Design the upright fin on the tail of a crop-spraying helicopter. It helps the nose point into the oncoming air, and shows the pilot from a distance which way the machine is heading.

- It stands on top of a thin ASA cowl. That surface is level, with a flat crown about 39 mm wide at 1,566 mm behind the main mast, widening to about 87 mm at 1,848 mm.
- The main blades' tips pass 1,557.5 mm from the mast, above the cowl. No part of the fin may reach that circle.
- Two screw heads in the cowl begin 1,853 mm behind the mast; the fin's foot must leave them free.
- Side gusts reach 20 m/s.
- It must be a strong colour, stand sun and washing, and weigh well under 0.5 kg, because it sits so far aft.

200 a year.

A light, closed, rounded body at 200 a year suits rotational moulding: one simple two-part mould, no core, and a 2 mm wall all round. I take PA6 rather than polyethylene, since the fin is glued to the cowl and painted, and polyethylene holds neither well.

The foot is 280 mm long and 54 mm wide, from 1,566 to 1,846 mm behind the mast: just outside the blades' circle and 7 mm short of the screw heads. From there the fin sweeps back and rises 194 mm to a tip about 70 mm long and 28 mm thick. The sweep carries its height away from the rotor and makes the heading plain from the side.

A gust of 20 m/s on 0.03 m² pushes with about 9 N, which the broad foot's bond takes easily. The steady taper from 54 to 28 mm and the rounded front and rear edges let the powder flow evenly and the halves of the mould part. The shell weighs about 0.2 kg.

The shell has a vent: the mould needs one to breathe, and a sealed fin would gain up to 0.14 bar as the sun warms it from 20 to 60 °C. It is a 6 mm hole through the rear edge, on the mould's parting line and centred 4.5 mm above the foot's underside. The hole stays open, and its lower edge lies 0.5 mm below the inside of the 2 mm floor, so that wash water runs out again; the glue must be kept clear of it.

The rims of the foot and the tip are rounded to a radius of 5 mm or more outside, and the inside follows at about 3 mm or more, so that the wall keeps its thickness. Sharp rims would come down to about 49° at the tip's rear, where powder fills badly and paint wears thin. Only a blunt edge of about 155° is left where each rounding meets its flat, and the foot keeps a flat of 269 × 44 mm for the glue.

The model, in CadQuery:

```python
"""Tail fin. x runs aft from the main mast and z up from the ground; the cowl's top lies at z = 644."""

import cadquery as cq


def smooth_panel(rows, v0, v1):
    """The quadratic B-spline face of a net of control points, from its knot v0 to its knot v1 along the rows."""
    us, vs = len(rows) - 2, len(rows[0]) - 2
    face = cq.Face.makeRuledSurface(*(
        cq.Edge.makeBezier([cq.Vector(0, 0, z), cq.Vector(1, 1, z), cq.Vector(2, 0, z)]) for z in (0, 1)))
    surface = face._geomAdaptor()
    surface.IncreaseDegree(2, 2)
    surface.SetUKnot(2, float(us))
    surface.SetVKnot(2, float(vs))
    for k in range(1, us):
        surface.InsertUKnot(float(k), 1, 0.0, True)
    for k in range(1, vs):
        surface.InsertVKnot(float(k), 1, 0.0, True)
    for i, row in enumerate(rows):
        for j, p in enumerate(row):
            surface.SetPole(i + 1, j + 1, p.toPnt())
    surface.Segment(0.0, float(us), float(v0), float(v1))
    return face.trim(0.0, float(us), float(v0), float(v1))


def inward(rows, i, j):
    """The move of a control point that lays the panels round it one millimetre deeper."""
    p, row = rows[i][j], rows[i]
    downs = [d for d in (p - rows[max(i - 1, 0)][j], rows[min(i + 1, len(rows) - 1)][j] - p) if d.Length]
    afts = [d for d in (p - row[max(j - 1, 0)], row[min(j + 1, len(row) - 1)] - p) if d.Length]
    mean = sum((a.cross(d).normalized() for a in afts for d in downs), cq.Vector()) * (1 / (len(afts) * len(downs)))
    return mean * (1 / mean.dot(mean))


def vessel(levels, depth=0.0):
    """A closed body shaped by levels (z, x0, x1, y0, y1, corner), corner being the share of each side that is rounded; depth: that far under its surface."""
    rows = []
    for z, x0, x1, y0, y1, corner in levels:
        quarter = [(1, 1 - 0.75 * corner), (1 - 0.25 * corner, 1 - 0.25 * corner), (1 - 0.75 * corner, 1)]
        unit = [(1, 0), *quarter, *((-v, u) for u, v in quarter), *((-u, -v) for u, v in quarter), *((v, -u) for u, v in quarter), (1, 0)]
        rows.append([cq.Vector((x0 + x1 + u * (x1 - x0)) / 2, (y0 + y1 - v * (y1 - y0)) / 2, z) for u, v in unit])
    laid = [[p + inward(rows, i, j) * depth for j, p in enumerate(row)] for i, row in enumerate(rows)]
    for end, near, z in ((0, 1, levels[0][0] + depth), (-1, -2, levels[-1][0] - depth)):
        laid[end] = [p + (q - p) * ((z - p.z) / (q.z - p.z)) for p, q in zip(laid[end], laid[near])]
    panels = [smooth_panel(laid, v0, v1) for v0, v1 in ((0, 4), (4, 8), (8, 12))]
    ends = [
        cq.Face.makeFromWires(cq.Wire.assembleEdges([pick(f.Edges(), key=lambda e: e.Center().z) for f in panels]))
        for pick in (min, max)
    ]
    return cq.Workplane(obj=cq.Solid.makeSolid(cq.Shell.makeShell([*panels, *ends])))


ROTO_WALL = 2
COWL_Z = (550, 644)
FIN_LEVELS = [(z, x0, x1, -half, half, 0.9) for z, x0, x1, half in (
    (COWL_Z[1], 1571, 1840, 22), (646, 1566, 1848, 27), (664, 1566, 1842, 27), (680, 1622, 1836, 26), (720, 1700, 1862, 22),
    (790, 1812, 1922, 17), (822, 1863, 1950, 15), (836, 1884, 1953, 14), (838, 1892, 1945, 9))]  # the close levels at both ends round the rims
VENT_D, VENT_LONG, VENT_AT = 6, 12, (1838, 0, COWL_Z[1] + 4.5)  # from inside the shell out through its rear edge, low enough to drain the floor

fin = vessel(FIN_LEVELS).cut(vessel(FIN_LEVELS, ROTO_WALL))
vent = cq.Workplane("YZ", origin=VENT_AT).circle(VENT_D / 2).extrude(VENT_LONG)

result = fin.cut(vent)
```
